A drone shows a flashing beacon on its back and another on its belly, each behind a lens like this. The lens closes a 14.1 mm round hole in a skin 1.8 mm thick. Behind it an LED barrel, 8 mm across, ends 2.6 mm below the outer surface, and the lens mustn't touch it. The light should be visible from the side as well as from straight ahead, and the lens may stand up to 4 mm proud. Expect sun, water jets, grit and -20 to 50 °C. Yearly need: 40,000.

To be seen from the side, the light has to leave above the skin, so the lens is a shallow dome that rises 2.8 mm. Clear PC takes knocks from grit and stones, and a polished mould gives the optical surface without later work. Sun yellows plain PC and makes it brittle, so the grade must be UV-stabilised.

Outer and inner faces are both arched, and the wall is 1.8 mm at the middle. A 14 mm spigot centres the lens in the hole. It ends level with the inside of the skin, 0.8 mm short of the LED barrel. A flange 16.2 mm across and 0.8 mm thick at its edge overlaps the hole by 1 mm all round, which is the land for the adhesive that seals it. The whole shape is round, so it can go in at any angle.

The model, in FreeCAD:

```python
"""Beacon lens."""

import math

import FreeCAD as App
import Part
from FreeCAD import Vector

WALL = 1.8  # thickness of the skin, and so the length of the spigot
BEACON_D = 14

r = BEACON_D / 2


def dome_mid(top, rim):
    """Middle of the arc from the top on the Z axis, where it is level, to the rim."""
    drop = top.z - rim.z
    radius = (rim.x**2 + drop**2) / (2 * drop)
    half = math.atan2(drop, rim.x)
    return Vector(radius * math.sin(half), 0, top.z - radius * (1 - math.cos(half)))


points = [
    Vector(r + 1.05, 0, 0.8),
    Vector(r + 1.1, 0, 0),
    Vector(r, 0, 0),
    Vector(r - 0.03, 0, -WALL),
    Vector(r - 1.3, 0, -WALL),
    Vector(r - 1.4, 0, -0.4),
]
outer_rim = points[0]
inner_rim = points[-1]
inner_top = Vector(0, 0, 1)
outer_top = Vector(0, 0, 2.8)

edges = Part.makePolygon(points).Edges + [
    Part.Arc(inner_rim, dome_mid(inner_top, inner_rim), inner_top).toShape(),
    Part.LineSegment(inner_top, outer_top).toShape(),
    Part.Arc(outer_top, dome_mid(outer_top, outer_rim), outer_rim).toShape(),
]

profile = Part.Face(Part.Wire(edges))
result = profile.revolve(Vector(0, 0, 0), Vector(0, 0, 1), 360)
Part.show(result)
```
